The front end of a robot's wrist must offer a tool face to ISO 9409-1-50-4-M6 and pass every load into a force sensor behind it: 290 N across the axis, 100 mm ahead of the face, and 56 N m about the axis. Measured back from the tool face, the sensor's 80 mm foot sits at 15 mm, with six M3 screws on a 72 mm circle from 30° and 3 mm dowels at 60° and 240°; the wrist's 81.4 mm spigot starts at 40 mm with an O-ring at 43 mm, and its 90 mm rim at 48 mm must not be touched. A 50 mm circuit board stands inside on three M3 pillars, on a 42 mm circle at 90°, 180° and 270°, and an M8 socket faces sideways at 33 mm, in line with the tool's pin hole, from which all angles run anticlockwise, seen from the wrist; 4,000 a year, in wood dust.

The standard fixes the front: a 63 mm spigot, a 31.5 mm recess, four M6 threads on a 50 mm circle and a 6 mm pin hole. Behind it the flange is a cup round the sensor.

If the cup touched the wrist, load would bypass the sensor. So its wall ends at 47.55 mm, 0.5 mm short of the rim, and its 82 mm bore clears the spigot by 0.3 mm all round. Only the soft O-ring bridges that gap.

The floor lies at 15 mm. M6 threads 9.5 mm deep carry the tool, and their core holes still leave 3.5 mm of metal, so dust can't pass. A step of 80 mm bore, 3 mm deep, centres the sensor.

The 56 N m needs 56 / (4 × 0.15 × 0.025) = 3.7 kN per tool screw, which 6061-T6 threads bear. Nearly every surface is round, so it is turned, then drilled, tapped and anodised. A small flat seats the socket in the 4 mm wall.

CAD program (build123d, mm):

```python
"""Tool flange."""

import math
from dataclasses import dataclass
from build123d import *

TOOL_REACH = 116.55  # axis 5 to the tool face
LEAD_IN = 0.5
PIN_GRIP = 0.02  # the hole that holds an m6 dowel is reamed so much under size; a 3 mm dowel's, half so much
BAND_T = 1.5
COLLAR_GAP = 3  # from a collar's end to the far side of its seam
LOCATOR_D, LOCATOR_L = 3, 8  # dowels of gears, boards and force sensor
LOCATOR_SEAT = LOCATOR_D - PIN_GRIP / 2
CORD_DEPTH = 1.15
PILOT_SEAL_RISE = 2.2
CLIP_ROOM = 4
TUBE_SEAL_W = 5
SHIELD_T = 3
BOARD_T = 1.6
EDGE_CLIP_INSET = 4
WAVE_T = 1
SHIM_T = 0.5  # chosen from 0.1 to 1.5 at assembly, to a measured slip torque
BRAKE_STROKE = 3
CODE_RING_T = 1.5
READ_HEAD_T = 1
READ_GAP = 0.5
OUTPUT_HUB_T = 4.2
HUB_GAP = 0.5
HUB_TRAVEL = 0.3  # free under the motor hub, and spare tube over the output hub, which can be set 0.3 each way
CIRCLIPS = {15: (14.3, 1, 2.2, 3.6), 16: (15.2, 1, 2.2, 3.7), 20: (19, 1.2, 2.6, 4), 25: (23.9, 1.2, 3, 4.4)}  # DIN 471 groove, thickness, width, lugs


@dataclass(eq=False)
class Size:
    """One size of joint module. Z runs along the joint toward the cap, X toward the side face; the origin is where they cross."""

    name: str
    d: float  # housing
    wall: float
    end: float  # to the output end
    seam: float
    side: float  # to the side face
    rim: float  # the sloping rim's height on the axis
    top: float  # cap
    cap_radius: float
    posts: int  # cap screws
    upper_spacer: float
    spigot: float  # pilot of a seam
    seam_screws: tuple  # count, thread, length
    gear: int  # catalogue size
    gear_d: float
    gear_pcd: float
    gear_screws: tuple
    gear_start: float
    gear_dowel: float
    gear_l: float
    race_d: float  # crossed rollers
    race_w: float
    cup_d: float  # flexspline
    cup_l: float
    spline_w: float
    gear_bore: float
    out_pcd: float
    out_screws: tuple
    out_floor: float
    tube_d: float  # centre tube
    track_d: float  # under its seal
    shaft_bore: float
    nose_d: float  # the rotor shaft in the wave generator
    flats: float
    tail_d: float  # the rotor shaft in the brake
    disc: tuple  # DIN 2093 series C: outside, bore, thickness, free and fitted height
    shim_d: float  # DIN 988
    bearing: tuple  # bore, outside, width
    seal_d: float
    seal_w: float
    tube_seal_d: float
    wave: tuple  # preload spring: waves, width, free height, newtons as fitted
    stator_d: float
    rotor_d: float
    stack: float
    overhang: float  # of the stack toward the gear, past the rotor's stop on the shaft
    rotor_wall: float  # magnets and yoke, where they overhang
    end_turns: float
    winding: tuple  # rated torque and current, peak torque, top speed at 48 V
    deck: float  # face for the end shield
    lower_spacer: float
    pillars: tuple  # angles of the board's dowels
    heat_wall: tuple  # angle and length, under the bridge; the wrists' bridges lose 1 W and have none
    star_size: tuple  # hub radius, width of an arm's root, thickness
    pin_r: float
    brake_angle: float
    motor_head: float  # angle
    coil_heading: float  # the way the solenoid's leads leave it
    lead_angle: float  # motor leads
    notch_angle: float  # where the side link passes the board
    notch: tuple  # its width and depth, which let the plug through
    sockets: dict  # x, y of each socket's mouth, the way its plug comes out, and its kind
    torque: tuple  # rated, the less of the gear's average and the motor's at 80% efficiency; peak, within what the gear bears at start and stop
    speed: float

    def __post_init__(self):
        self.r = self.d / 2
        self.band_seat = self.d - 2 * BAND_T
        self.collar = self.seam - COLLAR_GAP
        self.spigot_bore = self.spigot - 4 * self.seam_screws[1]
        self.post_r = self.r - self.wall - 6.5
        self.post_start = 180 / self.posts
        self.board_r = self.post_r + 4
        self.deck_d = 2 * self.board_r + 1
        self.pillar_r = self.pin_r + 2.5  # outside the star's sweep
        self.shaft_d, self.bearing_d, self.bearing_w = self.bearing
        self.rotor_seat, self.hub_d = self.shaft_d + 4, self.bearing_d + 6
        self.shoulder_d, self.ledge_d = self.shaft_d + 2.5, self.bearing_d - 3  # each bears on one ring of a bearing only
        self.retainer_pcd, self.retainer_d = self.bearing_d + 10, self.bearing_d + 19
        self.pilot_groove, self.spline_groove = self.gear_bore - 2 * CORD_DEPTH, self.cup_d + 4  # inner diameters
        self.tube_seat = self.tube_d - 0.4
        self.wire_bore = max(self.tube_d - 8, 10)
        self.clip_seat = Rot(0, 0, self.notch_angle) * Pos(self.board_r - EDGE_CLIP_INSET, -self.notch[0] / 2)  # on the notch's far edge
        self.face = -self.end - self.seam  # heights along the axis from here on
        self.web = -self.end + self.gear_l
        self.pilot_seal = -self.end + PILOT_SEAL_RISE
        self.cam_top = self.web - 1
        self.cam = self.cam_top - self.spline_w
        self.cup = self.cam_top - self.cup_l
        self.nose_clip = self.cam - CIRCLIPS[self.nose_d][1]
        self.nose = self.cam - CLIP_ROOM + 0.7
        self.skirt = self.cam - CLIP_ROOM - TUBE_SEAL_W
        self.seal = self.web + 1
        self.front_bearing = self.web + 6
        self.hub_top = self.front_bearing + self.bearing_w
        self.rotor_stop = self.hub_top + 3
        self.motor = self.rotor_stop - self.overhang
        self.motor_top = self.motor + self.stack
        self.preload = self.front_bearing - WAVE_T
        self.shield_top = self.deck + SHIELD_T
        self.rear_bearing = self.shield_top - self.bearing_w
        self.star = self.shield_top + BRAKE_STROKE
        self.star_top = self.star + self.star_size[2]
        self.shim = self.star_top + 2 * self.disc[-1]
        self.clip = self.shim + SHIM_T
        self.clip_top = self.clip + CIRCLIPS[self.tail_d][1]
        self.motor_hub = self.clip_top + HUB_TRAVEL
        self.board = self.shield_top + self.lower_spacer
        self.board_top = self.board + BOARD_T
        self.code = self.board - READ_HEAD_T - READ_GAP - CODE_RING_T
        self.output_hub = self.code - OUTPUT_HUB_T
        self.shaft_top = self.output_hub - HUB_GAP
        self.cap_boss = self.board_top + self.upper_spacer


SMALL = Size(
    "Small", d=90, wall=2.5, end=55, seam=11.5, side=53.35, rim=30, top=57.5, cap_radius=8, posts=3, upper_spacer=11, spigot=81, seam_screws=(10, 3, 8),
    gear=17, gear_d=83, gear_pcd=74, gear_screws=(9, 3, 30), gear_start=0, gear_dowel=220, gear_l=32, race_d=64, race_w=12, cup_d=44, cup_l=26.5, spline_w=7,
    gear_bore=18, out_pcd=54, out_screws=(6, 4, 12), out_floor=5, tube_d=12, track_d=15, shaft_bore=13, nose_d=15, flats=14.2, tail_d=16,
    disc=(31.5, 16.3, 0.8, 1.85, 1.6), shim_d=22, bearing=(17, 26, 5), seal_d=23, seal_w=3, tube_seal_d=25, wave=(3, 1.2, 1.6, 45),
    stator_d=50, rotor_d=36, stack=17, overhang=2, rotor_wall=3.5, end_turns=3, winding=(0.54, 4, 1.7, 4100), deck=11, lower_spacer=21, pillars=(40, 248), heat_wall=None,
    star_size=(11.5, 6, 1.2), pin_r=33.5, brake_angle=100, motor_head=180, coil_heading=-5, lead_angle=272, notch_angle=-31, notch=(12, 10),
    sockets={"centre": (-20, 16.5, -40, "Micro-Fit 2x4"), "side": (29, 5, -90, "Micro-Fit 2x3"), "motor": (-21, -21, -35, "Micro-Fit 3")}, torque=(43, 56), speed=180)
FLANGE_L = TOOL_REACH + SMALL.face
ISO_PCD, ISO_SPIGOT, ISO_SPIGOT_H, ISO_RECESS, ISO_RECESS_H, ISO_PIN, ISO_THREAD_L = 50, 63, 6.5, 31.5, 6, 6, 8
FLANGE_EDGE, ISO_SINK = 2.5, 7.4
FLANGE_FLOOR, FLANGE_BORE, SENSOR_PILOT = 15, 82, 3
FLANGE_CUP = FLANGE_L - 2.5
TOOL_SOCKET_Z, TOOL_SOCKET_FLAT = 33, 13
SENSOR_FOOT_D = 80
SENSOR_FOOT_PCD = 72
TOOL_BOARD_PCD = 42
ON = (Align.CENTER, Align.CENTER, Align.MIN)
CUT = Mode.SUBTRACT


def polar(r, degrees, z=0):
    return r * math.cos(math.radians(degrees)), r * math.sin(math.radians(degrees)), z


def spaced(count, start=0):
    return [start + 360 * k / count for k in range(count)]


def half_section(corners):
    """Half section of a round piece from corners (diameter, z); a third number is a chamfer, or if negative a radius."""
    with BuildSketch() as sketch:
        Polygon(*[(c[0] / 2, c[1]) for c in corners], align=None)
        for d, z, size in (c for c in corners if len(c) > 2):
            corner = sketch.vertices().sort_by_distance((d / 2, z, 0))[0]
            if size > 0:
                chamfer(corner, size)
            else:
                fillet(corner, -size)
    return Plane.XZ * sketch.face()


def bolt_circle(pcd, angles, d, z0, z1):
    """Cuts holes from z0 up to z1 in the piece being built."""
    with Locations(*[polar(pcd / 2, a, z0) for a in angles]):
        Cylinder(d / 2, z1 - z0, align=ON, mode=CUT)


def radial(r, degrees, z):
    return Plane(polar(r, degrees, z), x_dir=(0, 0, 1), z_dir=polar(1, degrees)).location


ISO_BOLTS = spaced(4, 45)
SENSOR_BOLTS = spaced(6, 30)
SENSOR_DOWELS = [60, 240]
TOOL_BOARD_POSTS = [90, 180, 270]


def tool_flange_profile():
    return [(0, ISO_RECESS_H), (ISO_RECESS, ISO_RECESS_H), (ISO_RECESS, 0, LEAD_IN), (ISO_SPIGOT, 0, LEAD_IN), (ISO_SPIGOT, ISO_SPIGOT_H), (SMALL.d, ISO_SPIGOT_H, FLANGE_EDGE),
            (SMALL.d, FLANGE_CUP, 0.3), (FLANGE_BORE, FLANGE_CUP, 1), (FLANGE_BORE, FLANGE_FLOOR + SENSOR_PILOT), (SENSOR_FOOT_D, FLANGE_FLOOR + SENSOR_PILOT, LEAD_IN),
            (SENSOR_FOOT_D, FLANGE_FLOOR), (0, FLANGE_FLOOR)]


with BuildPart() as piece:
    revolve(half_section(tool_flange_profile()), Axis.Z)
    bolt_circle(ISO_PCD, ISO_BOLTS, 6, 0, ISO_THREAD_L + 1.5)
    bolt_circle(ISO_PCD, ISO_BOLTS, 5, 0, ISO_THREAD_L + 3.5)
    bolt_circle(ISO_PCD, [0], ISO_PIN, 0, ISO_PIN + 0.5)
    bolt_circle(ISO_PCD, [0], ISO_PIN - 0.2, 0, ISO_PIN + 1.5)
    with Locations(*[polar(ISO_PCD / 2, a) for a in (0, *ISO_BOLTS)]):
        Cone(ISO_SINK / 2, 1, ISO_SINK / 2 - 1, align=ON, mode=CUT)
    for d, depth in ((LOCATOR_SEAT, LOCATOR_L / 2), (LOCATOR_D - 0.2, LOCATOR_L / 2 + 0.5)):
        bolt_circle(SENSOR_FOOT_PCD, SENSOR_DOWELS, d, FLANGE_FLOOR - depth, FLANGE_FLOOR)
    for pcd, angles in ((SENSOR_FOOT_PCD, SENSOR_BOLTS), (TOOL_BOARD_PCD, TOOL_BOARD_POSTS)):
        bolt_circle(pcd, angles, 3, FLANGE_FLOOR - 5, FLANGE_FLOOR)
        bolt_circle(pcd, angles, 2.5, FLANGE_FLOOR - 6.2, FLANGE_FLOOR)
    with Locations(radial(SMALL.r - 1, 0, TOOL_SOCKET_Z)):
        Box(TOOL_SOCKET_FLAT, 30, 2, align=ON, mode=CUT)
        Cylinder(4, 10, mode=CUT)

result = piece.part
```
